Fuel filter, pump and regulator stand in a row on a drone's rear floor. Anything that weeps from their hose joints must be caught and led overboard.

- Datum in mm: x aft from the nose, y right of centre, z from the floor's top.
- Units on y −45: filter at x 1,215, foot 50 × 44; pump at x 1,292, 64 × 52; regulator at x 1,365, 40 × 48. The hose joints reach from x 1,185 to 1,390.
- Each foot has two M3 screws on a diagonal, 6 in from its edges (front left and rear right), which go on into nuts in the floor.
- Room: x 1,172 to 1,431, y −79 to 9.
- The floor is 4 thick, with a 10 hole at (1250, −66) for a drain hose of 6 bore.
- Petrol, vibration. 100 a year.

Tray, stand-offs and hose spout in one leak-free piece would need several joints if made from sheet. Sintered PA12 gives them together without a tool, and a sealing coat keeps petrol out of the printed surface.

The tray is 244 × 62 mm, from x 1,176 to 1,420, so it reaches past the first and last hose joints. Walls are 1.2 mm and 12 mm high. Each unit stands on four bosses of 10 mm, whose tops are 4.8 mm above the tray's floor, so about 65 ml can gather before it wets a foot. Only two bosses per unit are drilled, 3.4 mm; the screws pass through them, so no screw hole opens at the level of the liquid.

The spout goes 14 mm down, 10 mm of it below the aircraft's floor. It is 6.5 mm outside to grip the 6 mm hose, with a 4 mm bore.

The model, in FreeCAD:

```python
"""Drip tray. Lies under the hose joints of the fuel filter, pump and regulator; the units' screws pass through bosses that stand clear of its floor"""

import FreeCAD as App
import Part
from FreeCAD import Vector

CLEAR = {3: 3.4, 4: 4.5, 5: 5.5, 6: 6.6}  # clearance holes by thread
DRAIN_HOSE = (8, 6)
DECK_Z = 409
FLOOR_Z = 370
DRIP_TRAY, DRIP_TRAY_AT, DRIP_BOSS, DRIP_SPOUT = (244, 62, 12, 1.2), (1298, -45), (10, 6), (1250, -66, 14)  # under filter, pump and regulator
FOOT_BOLT_IN = 6
EQUIPMENT = {
    "Radio": (500, 108, DECK_Z, 110, 68, 36), "Power unit": (510, -108, DECK_Z, 130, 68, 44),
    "Contactor": (472, 0, DECK_Z, 62, 76, 70), "Main fuse": (560, -18, DECK_Z, 84, 34, 30), "Fuse block": (660, -64, DECK_Z, 104, 52, 32),
    "Charge fuse": (540, -55, DECK_Z, 60, 26, 22), "Branch fuse block": (583, 108, DECK_Z, 44, 80, 22),
    "Satellite receiver": (580, 32, DECK_Z, 70, 44, 18), "Engine controller": (1232, 40, FLOOR_Z, 90, 62, 24),
    "Ignition unit": (1335, 40, FLOOR_Z, 80, 58, 28), "Fuel filter": (1215, -45, FLOOR_Z, 50, 44, 28),
    "Fuel pump": (1292, -45, FLOOR_Z, 64, 52, 36), "Fuel regulator": (1365, -45, FLOOR_Z, 40, 48, 32),
}


def corners(long, wide):
    return [(a * long / 2, b * wide / 2) for a in (-1, 1) for b in (-1, 1)]


def diagonal(long, wide):
    return corners(long, wide)[::3]


def drill(shape, holes):
    """Cuts holes (place, diameter, depth to either side of it) along z in the shape."""
    return shape.cut([Part.makeCylinder(d / 2, 2 * deep, place - Vector(0, 0, deep)) for place, d, deep in holes])


def foot_holes(name):
    return diagonal(*(size - 2 * FOOT_BOLT_IN for size in EQUIPMENT[name][3:5]))


def raised(name):
    """The fuel units stand on the drip tray's bosses."""
    return DRIP_BOSS[1] if name.startswith("Fuel") else 0


def make_box(long, wide, high, corner=3):
    box = Part.makeBox(long, wide, high, Vector(-long / 2, -wide / 2, 0))
    return box.makeFillet(corner, [e for e in box.Edges if e.BoundBox.ZLength > high / 2])


long, wide, high, wall = DRIP_TRAY
units = {name: row for name, row in EQUIPMENT.items() if raised(name)}

tray = make_box(long, wide, high, 6)
tray = tray.cut(make_box(long - 2 * wall, wide - 2 * wall, high, 6 - wall).translated(Vector(0, 0, wall)))
tray = tray.translated(Vector(*DRIP_TRAY_AT, 0))

added = []
holes = []
for name, (x, y, _, *size, _) in units.items():
    for a, b in corners(*(side - 2 * FOOT_BOLT_IN for side in size)):
        added.append(Part.makeCylinder(DRIP_BOSS[0] / 2, DRIP_BOSS[1], Vector(x + a, y + b, 0)))
    holes += [(Vector(x + a, y + b, 0), CLEAR[3], high) for a, b in foot_holes(name)]

spout_x, spout_y, spout_long = DRIP_SPOUT
added.append(Part.makeCylinder(DRAIN_HOSE[1] / 2 + 0.25, spout_long, Vector(spout_x, spout_y, -spout_long)))
holes.append((Vector(spout_x, spout_y, 0), DRAIN_HOSE[1] - 2, spout_long + high))

tray = tray.multiFuse(added).removeSplitter()
result = drill(tray, holes)
Part.show(result)
```
